A paint dryer's lamps each need a trough that throws their heat forwards. Yearly quantity: 1,200.

Datum is the front plane of the 1 mm face sheet, on the lamp's centreline. The lamp is a 1.5 kW short-wave tube, 10 mm in diameter, with its axis 27 mm behind the face. Its rear half is already coated as a mirror. The window is 294 mm long and 42 mm wide. The trough sits in a slot 56.4 mm wide in the sheet. A 1 mm guard, 41.4 mm wide, must lie in the window flush with the face.

At each end a bracket and lamp holder are held by two 2.9 mm tapping screws, 19 mm either side of centre and 34 mm deep. About 5 litres of cooling air a second must pass from behind the trough over the lamp. Wires run 48 mm behind the face.

The lamp's own coating sends most of the heat forwards, so the trough has to turn back only what spills to the sides and rear. A half-round of 21 mm radius, centred 17 mm behind the face, does that and stays 6 mm clear of the tube at the back.

The section is constant, and 6063-T6 extrudes it with a 1.8 mm wall. The same die forms a lip that fits the slot, a flange behind the sheet, small ribs for the guard and two screw ports. It is about 40 mm deep, clear of the wires.

The back has 22 holes of 9 mm at 13 mm pitch. Together they open 1,400 mm², so 5 litres a second passes at 3.6 m/s. They lie behind the lamp's coated half, where little radiation is lost.

After drilling, the trough is polished, nickel-plated and gilded. Gold reflects short-wave infrared better than bare aluminium.

The model, in FreeCAD:

```python
"""Reflector."""

import FreeCAD as App
import Part
from FreeCAD import Vector

FACE_T = 1
WINDOW_L = 294
WINDOW_W = 42
TROUGH_LIP, TROUGH_WALL, TROUGH_STRAIGHT, TROUGH_PORT = 28, 1.8, 17, (-34, 19)
AIR_D, AIR_PITCH, AIR_HOLES = 9, 13, 22  # the cooling air enters the trough by a row of holes behind the lamp
X = Vector(1, 0, 0)
Z = Vector(0, 0, 1)
BOTH = (-1, 1)


def trough():
    inside, outside, centre = WINDOW_W / 2, WINDOW_W / 2 + TROUGH_WALL, -TROUGH_STRAIGHT
    x, y = TROUGH_PORT
    bottom = -WINDOW_L / 2
    lip = [(centre, inside), (-3, inside), (-3, inside - 1.5), (-FACE_T, inside - 1.5), (-FACE_T, inside), (1.2, inside), (1.2, TROUGH_LIP), (-FACE_T, TROUGH_LIP),
           (-FACE_T, TROUGH_LIP + 3), (-3, TROUGH_LIP + 3), (-3, outside), (centre, outside)]
    upper = Part.makePolygon([Vector(a, b, bottom) for a, b in lip])
    lower = Part.makePolygon([Vector(a, -b, bottom) for a, b in reversed(lip)])
    outer_arc = Part.Arc(Vector(centre, outside, bottom), Vector(centre - outside, 0, bottom), Vector(centre, -outside, bottom)).toShape()
    inner_arc = Part.Arc(Vector(centre, -inside, bottom), Vector(centre - inside, 0, bottom), Vector(centre, inside, bottom)).toShape()
    section = Part.Face(Part.Wire(upper.Edges + [outer_arc] + lower.Edges + [inner_arc]))
    body = section.extrude(Z * WINDOW_L)

    port = Part.makeCylinder(3.2, WINDOW_L)
    port = port.cut(Part.makeCylinder(1.15, WINDOW_L))
    port = port.cut(Part.makeBox(4, 1.1, WINDOW_L, Vector(0, -1.1 / 2, 0)))
    for s in BOTH:
        placed = port.copy()
        placed.Placement = App.Placement(Vector(x, s * y, bottom), App.Rotation(Z, s * 132))
        body = body.fuse(placed)
    return body.removeSplitter()


AIR_PLACES = [Vector(-TROUGH_STRAIGHT, 0, (k - (AIR_HOLES - 1) / 2) * AIR_PITCH) for k in range(AIR_HOLES)]

air_holes = [Part.makeCylinder(AIR_D / 2, WINDOW_W / 2 + 2 * TROUGH_WALL, place, -X) for place in AIR_PLACES]

result = trough().cut(air_holes)
Part.show(result)
```
